We need the adjusting stud for the levelling feet of a 6.1 t router that carries up to 800 kg. Take the top of the foot pad as zero. The pad has a flat top 46 mm in diameter, with a central blind hole 20 mm in diameter and 20 deep; its mouth is chamfered to 22. The bed's underside is 38 mm above, and its boss is tapped M24 x 3 for 36 mm from there up, open at the top. A standard M24 nut, 21.5 high, locks against the underside. A fitter turns the stud with a spanner in the gap while the pad stands still, and must be able to move the bed at least 5 mm either way. Eighteen feet share 68 kN, but on a poor floor count on 12 kN on one. The workshop is dry and dusty. We use 2,160 a year.

The stud must turn under load, stand firmly on the pad and leave room for a spanner. I turn it from 27 mm hexagon bar in C45, so the spanner flats need no milling, and zinc plate it.

The hexagon is 9 mm high. With the 21.5 mm nut above, 7.5 mm of the gap stays free for lowering the bed. Its underside rests on the pad round the hole: 631 - 380 = 251 mm², so 12 kN gives 48 MPa. A toe 19.7 mm in diameter and 18 long centres it in the 20 mm hole, turns freely and doesn't reach the bottom.

Above the hexagon, a relief 19.5 mm in diameter and 7 long lets the thread run out; there 12 kN gives 40 MPa. The M24 thread ends 85 mm above the pad with a 2 mm chamfer, so the bed can rise 9 mm before the boss loses any thread.

The model, in build123d:

```python
"""Foot stud. Its toe turns in the pad while a spanner on the hexagon levels the bed."""

import math
from build123d import *

STUD_D, STUD_HEX, STUD_HEX_H, STUD_L, STUD_TOE = 24, 27, 9, 76, (20, 18)


def plane(axis, at):
    """The sketch plane across an axis. Its coordinates are the other two, in order."""
    return {"X": Plane.YZ.offset(at), "Y": Plane.XZ.offset(-at), "Z": Plane.XY.offset(at)}[axis]


def point(axis, at, u, v):
    return {"X": (at, u, v), "Y": (u, at, v), "Z": (u, v, at)}[axis]


def push(sketch, axis, start, end, mode, draft):
    return extrude(sketch, abs(end - start), dir=point(axis, math.copysign(1, end - start), 0, 0), taper=draft, mode=mode).solids()


def facing(axis, start, end, sketch):
    """A sketch's faces on their plane, looking the way that they are extruded."""
    way = Vector(point(axis, end - start, 0, 0))
    return [f if f.normal_at().dot(way) > 0 else -f for f in (plane(axis, start) * sketch).faces()]


def hexagon(flats, start, end, mode=Mode.ADD):
    with BuildSketch() as section:
        RegularPolygon(flats / 2, 6, major_radius=False)
    push(facing("Z", start, end, section.sketch), "Z", start, end, mode, 0)


def turned(profile, mode=Mode.ADD):
    """Revolves (diameter, z) corners about Z."""
    with BuildSketch(Plane.XZ) as section:
        Polygon(*[(d / 2, z) for d, z in profile], align=None)
    revolve(section.sketch, Axis.Z, mode=mode)


STUD_RELIEF = (19.5, 7)
STUD_TOE_D = STUD_TOE[0] - 0.3

top, neck = STUD_HEX_H + STUD_L, STUD_HEX_H + STUD_RELIEF[1]
with BuildPart() as stud:
    hexagon(STUD_HEX, 0, STUD_HEX_H)
    turned([(0, -STUD_TOE[1]), (STUD_TOE_D - 2, -STUD_TOE[1]), (STUD_TOE_D, 1 - STUD_TOE[1]), (STUD_TOE_D, 0), (0, 0)])
    turned([(0, STUD_HEX_H), (STUD_RELIEF[0], STUD_HEX_H), (STUD_RELIEF[0], neck), (STUD_D, neck), (STUD_D, top - 2), (STUD_D - 4, top), (0, top)])

result = stud.part
```
